Under the nose of an indoor robot, a floor has to carry a 150 g battery, 72 mm wide, 56 long and 19 high, tied down both ways, with a main switch and a charge jack behind it that are worked from below. It spans two side plates, inner faces 134 mm apart, each with two M3 clearance holes 28 mm apart; from the front hole, the battery reaches from 5 to 61 mm behind, and the ground is 46 mm below. The switch snaps into a 20 mm hole in 2 mm sheet, the jack has a 12 mm threaded neck with flats 11 mm apart, and a thumb may push either with 20 N. We need 2,000 yearly.

The switch asks for 2 mm sheet, and 5052-H32 bends and anodises well, so the pan is laser cut with two cheeks bent up. Its underside lies 10 mm below the screw holes, 36 mm above the ground.

Only the front 60 mm has full width and cheeks. Behind that, an 80 mm wide tongue runs on for 56 mm under the rest of the battery and carries switch and jack, 20 mm either side of the centreline. The weakest line lies just ahead of the tongue, where two air slots leave 30 mm of flat sheet. A 20 N push 47.5 mm behind it gives 950 N mm, or 48 MPa without the cheeks' help.

A strap across the battery passes through two 16 mm holes beside it. A second tie drops through 8 mm slots close before and behind the pack, and so stops it fore and aft. The jack's hole has flats 11.2 mm apart, which keep it from turning. Four slots let air in.

The part in CadQuery (millimetres):

```python
"""Floor pan, drawn upside down: its underside lies on z = 0, and the cheeks point to -z.

The nose is toward -y, and the front screw holes lie at y = -88.
"""

import math

import cadquery as cq

SHEET = 2
BEND_R = 2  # inside
BEND = BEND_R + SHEET  # outside
SLOT_W = 3.4
CLINCH_SHANK = (4.2, 0.9)
INNER_X = 67  # inner face of a side plate
WEB_X = INNER_X - BEND  # where a cross plate's bends begin
CHEEK_DEPTH, CHEEK_SCREW_DEPTH = 15, 10  # from the underside to the cheeks' free edges, and to their screw holes
FLOOR_Z = 36  # underside
FLOOR_Y = (-104, -44)
FLOOR_SCREWS = [(y, FLOOR_Z + CHEEK_SCREW_DEPTH) for y in (-88, -60)]
FLOOR_SLOT_ROWS, FLOOR_SLOT_X = (-93.5, -51.5), (5, 53)
FLOOR_HOLE_X, FLOOR_HOLE_Y, FLOOR_HOLE_D = 43.5, -65, 16  # the battery's strap passes here
FLOOR_CHEEK_LEAN = 7
SHELF_HALF, SHELF_Y = 40, 12  # the pan runs on under the battery, and carries main switch and charge jack behind it
CONTROLS_X, CONTROLS_Y = 20, -4  # both face the floor, and end above the side plates' lower edges
TIE_SLOT_L = 8  # close before and behind the battery
SWITCH_HOLE = 20
JACK_NECK = 12  # major diameter of the neck's thread
JACK_FLATS = 11  # across the neck's two flats
BATTERY = (72, 56, 19)
BATTERY_Y = -55


def both_sides(half):
    """The corners of a symmetric outline from those of its +x half."""
    return half + [(-x, y) for x, y in reversed(half)]


def bend(y0, y1):
    """A square bend from y0 to y1, between the web and the cheek at +x."""
    z = -BEND
    diagonal = math.sqrt(0.5)
    return (
        cq.Workplane("XZ", origin=(0, y1, 0))
        .moveTo(WEB_X, 0)
        .threePointArc((WEB_X + BEND * diagonal, z + BEND * diagonal), (INNER_X, z))
        .lineTo(INNER_X - SHEET, z)
        .threePointArc((WEB_X + BEND_R * diagonal, z + BEND_R * diagonal), (WEB_X, -SHEET))
        .close()
        .extrude(y1 - y0)
    )


def cheek(y0, y1, depth, screws, lean=0):
    """The cheek at +x; its screws are in (y, z)."""
    plane = cq.Workplane("YZ", origin=(INNER_X, 0, 0))
    plate = (
        plane.polyline([(y0, -BEND), (y0 + lean, -depth), (y1, -depth), (y1, -BEND)])
        .close()
        .extrude(-SHEET)
        .edges("|X")
        .edges("<Z")
        .fillet(3)
    )
    return plate.cut(plane.pushPoints(screws).circle(CLINCH_SHANK[0] / 2).extrude(-SHEET))


def jack_hole():
    """Its flats keep the charge jack from turning."""
    plane = cq.Workplane("XY", origin=(CONTROLS_X, CONTROLS_Y, 0))
    neck = plane.circle((JACK_NECK + 0.2) / 2).extrude(-SHEET)
    return neck.intersect(plane.rect(2 * JACK_NECK, JACK_FLATS + 0.2).extrude(-SHEET))


def floor_web():
    y0, y1 = FLOOR_Y
    slot_x = (FLOOR_SLOT_X[0] + FLOOR_SLOT_X[1]) / 2
    return (
        cq.Workplane("XY")
        .polyline(both_sides([(WEB_X, y0), (WEB_X, y1), (SHELF_HALF, y1), (SHELF_HALF, SHELF_Y)]))
        .close()
        .extrude(-SHEET)
        .edges("|Z")
        .filter(lambda e: abs(e.Center().x) < SHELF_HALF + 1)
        .fillet(3)
        .pushPoints([(0, BATTERY_Y + k * (BATTERY[1] + SLOT_W) / 2) for k in (-1, 1)])
        .slot2D(TIE_SLOT_L, SLOT_W)
        .cutBlind(-SHEET)
        .pushPoints([(k * slot_x, y) for k in (-1, 1) for y in FLOOR_SLOT_ROWS])
        .slot2D(FLOOR_SLOT_X[1] - FLOOR_SLOT_X[0], SLOT_W)
        .cutBlind(-SHEET)
        .pushPoints([(k * FLOOR_HOLE_X, FLOOR_HOLE_Y) for k in (-1, 1)])
        .circle(FLOOR_HOLE_D / 2)
        .cutBlind(-SHEET)
        .pushPoints([(-CONTROLS_X, CONTROLS_Y)])
        .circle(SWITCH_HOLE / 2)
        .cutBlind(-SHEET)
        .cut(jack_hole())
    )


screws = [(y, FLOOR_Z - z) for y, z in FLOOR_SCREWS]
side = bend(*FLOOR_Y).union(cheek(*FLOOR_Y, CHEEK_DEPTH, screws, lean=FLOOR_CHEEK_LEAN))
result = floor_web().union(side).union(side.mirror("YZ"))
```
